The body of a spraying drone is a flat six-sided box, and each open side needs a cover that lets cooling air through to the electronics. Measure from the middle of the opening.
- Two horizontal plates, 2.5 mm thick, have their inner faces 22 mm above and below. Each has two notches in its edge, 15.2 mm wide, 2.6 mm deep with 1.6 mm inner corners, and centred 62 mm to either side, which are kept free for the cover.
- The cover lies against flat metal wings that run from 54.5 to 73.5 mm on either side. They have M2.5 threads at 59.5 mm out and 15 mm up and down.
- The plates' edges lie 2.5 mm outside the wings' faces, and the cover may not stand proud of them.
- At least 1,000 mm2 of open area, with no gap wider than 7 mm.
- Wet with crop chemicals. It carries no flight load.
- 1,800 a year.

This is a flat, unloaded cover, so I rout it from 2 mm phenolic laminate. That is light, needs no tool of its own, and stays 0.5 mm inside the plates' edges.

The panel is 146 mm long and 43.9 mm high, 0.1 mm less than the gap between the plates. Four tabs, 10 mm wide, reach into the notches and end flush with the plates' outer faces, 49 mm overall. They have 2.6 mm on each side at the front. At the cover's back the notches' corners leave 1.56 mm, which clears the 1.1 mm fillets at the tabs' roots by 0.46 mm. Tabs 12 mm wide would have only 0.56 mm there, and their fillets, still 0.77 mm wide at the plates' inner faces, would touch by 0.2 mm.

Air passes through 24 slots in eight columns, 5.5 mm wide and 7 or 14 mm high, about 1,180 mm2 in all. The columns end 43 mm from the middle, so the wings cover none of them. Webs of 5.9 mm between columns and 3.5 mm between rows keep the sheet whole. The slots' 1.6 mm corners suit a 3 mm cutter; the fillets at the tabs need a 2 mm one. Four 2.7 mm holes take the M2.5 screws.

The part in CadQuery (millimetres):

```python
"""Side panel, drawn lying flat about the middle of the opening: Y points up on the aircraft, and the face at Z = 0 lies against the wings."""

import cadquery as cq

CLEAR = {2.5: 2.7, 3: 3.2, 4: 4.3, 6: 6.4}  # clearance holes by screw size
PLATE_T = 2.5
BAY = 44
PANEL_T = 2
PANEL_L = 146
TAB_W = 10  # the root fillets clear the notches' rounded corners
TAB_AT = 62
PANEL_SCREW = (59.5, 15)
VENT_COLUMNS, VENT_PITCH, VENT_W, VENT_ROUND = 8, 11.4, 5.5, 1.6
VENT_ROWS = ((-14, 7), (0, 14), (14, 7))  # middle, height

tabs = (
    cq.Workplane("XY")
    .pushPoints([(TAB_AT, 0), (-TAB_AT, 0)])
    .rect(TAB_W, BAY + 2 * PLATE_T)
    .extrude(PANEL_T)
)

panel = (
    cq.Workplane("XY")
    .rect(PANEL_L, BAY - 0.1)
    .extrude(PANEL_T)
    .union(tabs)
    .edges("|Z")
    .filter(lambda e: abs(abs(e.Center().y) - BAY / 2) < 0.1 and abs(e.Center().x) < PANEL_L / 2 - 1)
    .fillet(1.1)
)

for middle, height in VENT_ROWS:
    vents = (
        cq.Workplane("XY")
        .center(0, middle)
        .rarray(VENT_PITCH, 1, VENT_COLUMNS, 1)
        .rect(VENT_W, height)
        .extrude(PANEL_T)
        .edges("|Z")
        .fillet(VENT_ROUND)
    )
    panel = panel.cut(vents)

result = (
    panel.faces(">Z")
    .workplane(origin=(0, 0, PANEL_T))
    .rarray(2 * PANEL_SCREW[0], 2 * PANEL_SCREW[1], 2, 2)
    .hole(CLEAR[2.5])
)
```
